A drone's body has two flat aluminium ring plates, one above the other, around a canister of 106 mm radius that drops through them. This part closes the outer side between the plates and keeps them apart.

- Gap between the plates: 50 mm. Their outer edge has a radius of 131 mm about the canister's axis.
- Five M4 bolts pass through both plates at a radius of 121 mm, at 0, ±28 and ±56 degrees from the outward direction. Each clamps with up to 1 kN.
- Stay outside a radius of 110 mm, so that the canister falls freely.
- Milled frames begin 120 mm ahead of and behind the canister's axis and reach 43 mm outward of it; stay clear of them.
- Outdoor use, rain and powder dust.
- 100 a year.

The part has to space two plates at five bolts and close the side between them. A curved wall with five pillars does both, and at 100 a year it is printed in PA12 without a tool.

The wall is 3 mm thick and ends at a radius of 130 mm, 1 mm inside the plates' edge. At top and bottom it widens to 7 mm, for a broader seat on the plates. The arc covers 138 degrees. One of 132 degrees would stop about 1 mm short of the frames' faces, but its ends would lie outside the frames' corners and leave a slot of about 9.5 mm open at each end. Three degrees more at each end cut the slot to about 3 mm, which is room for the print's tolerance. The wall can't run on past the corners: they lie 127.5 mm from the canister's axis, and the wall fills 127 to 130 mm.

Each bolt runs through a full-height pillar, 10 mm wide with a 4.5 mm hole. The pillar, about 84 mm² in section, takes the clamp load at 1,000 / 84 = 12 MPa even without the wall's help. The pillars reach in to a radius of 116 mm, which leaves 10 mm to the canister.

The part in build123d (millimetres):

```python
"""Ring band."""

import math
from functools import cache
from build123d import *

CLEAR = {2.5: 2.9, 3: 3.4, 4: 4.5, 5: 5.5, 6: 6.6}
FRAME_H = 56
RING_T = 6
RING_OUT = 131
BAND_BOLT_R, BAND_BOLT_ANGLES, BAND_ARC = 121, (-56, -28, 0, 28, 56), 69  # half the arc; it ends about 3 short of the frames' corners
CORE_H = FRAME_H - RING_T
Z = Vector(0, 0, 1)
CUT = Mode.SUBTRACT


def polar(r, degrees, at=(0, 0)):
    return at[0] + r * math.cos(math.radians(degrees)), at[1] + r * math.sin(math.radians(degrees))


def level(points, z):
    return [(x, y, z) for x, y in points]


def outline(points):
    """The face inside corners (x, y) or (x, y, radius)."""
    spots, runs = [Vector(p[0], p[1]) for p in points], []
    for k, p in enumerate(spots):
        r = points[k][2] if len(points[k]) > 2 else 0
        a, b = (spots[k - 1] - p).normalized(), (spots[(k + 1) % len(spots)] - p).normalized()
        half = math.radians(a.get_angle(b)) / 2
        runs.append((p + a * (r / math.tan(half)), p + (a + b).normalized() * (r / math.sin(half) - r), p + b * (r / math.tan(half))) if r else (p,))
    edges = []
    for run, after in zip(runs, runs[1:] + runs[:1]):
        if len(run) == 3:
            edges.append(Edge.make_three_point_arc(*run))
        if (after[0] - run[-1]).length > 1e-6:
            edges.append(Edge.make_line(run[-1], after[0]))
    face = Face(Wire(edges))
    return face if face.normal_at().Z > 0 else -face


def slab(points, low, high, plane=Plane.XY, mode=Mode.ADD):
    extrude(plane.offset(low) * outline(points), amount=high - low, dir=plane.z_dir, mode=mode)


def posts(d, points, way, length, mode=Mode.ADD):
    add([Solid.make_cylinder(d / 2, length, Plane(p, z_dir=way)) for p in points], mode=mode)


def holes(d, points, way, depth, mouth=0):
    """Holes from the points, with a countersink or lead-in of that diameter."""
    posts(d, points, way, depth, CUT)
    if mouth:
        add([Solid.make_cone(mouth / 2, d / 2, (mouth - d) / 2, Plane(p, z_dir=way)) for p in points], mode=CUT)


BAND_BOLTS = [polar(BAND_BOLT_R, a) for a in BAND_BOLT_ANGLES]


@cache
def make_ring_band():
    with BuildPart() as band:
        with BuildSketch(Plane.XZ.rotated((0, 0, -BAND_ARC))):
            Polygon(*[(RING_OUT - r, z) for r, z in ((1, 0), (1, CORE_H), (8, CORE_H), (8, CORE_H - 3), (4, CORE_H - 6), (4, 6), (8, 3), (8, 0))], align=None)
        revolve(axis=Axis.Z, revolution_arc=2 * BAND_ARC)
        for angle in BAND_BOLT_ANGLES:
            slab([(BAND_BOLT_R - 5, -5, 4.9), (RING_OUT - 3, -5), (RING_OUT - 3, 5), (BAND_BOLT_R - 5, 5, 4.9)], 0, CORE_H, Plane.XY.rotated((0, 0, angle)))
        holes(CLEAR[4], level(BAND_BOLTS, 0), Z, CORE_H)
    return band.part


result = make_ring_band()
```
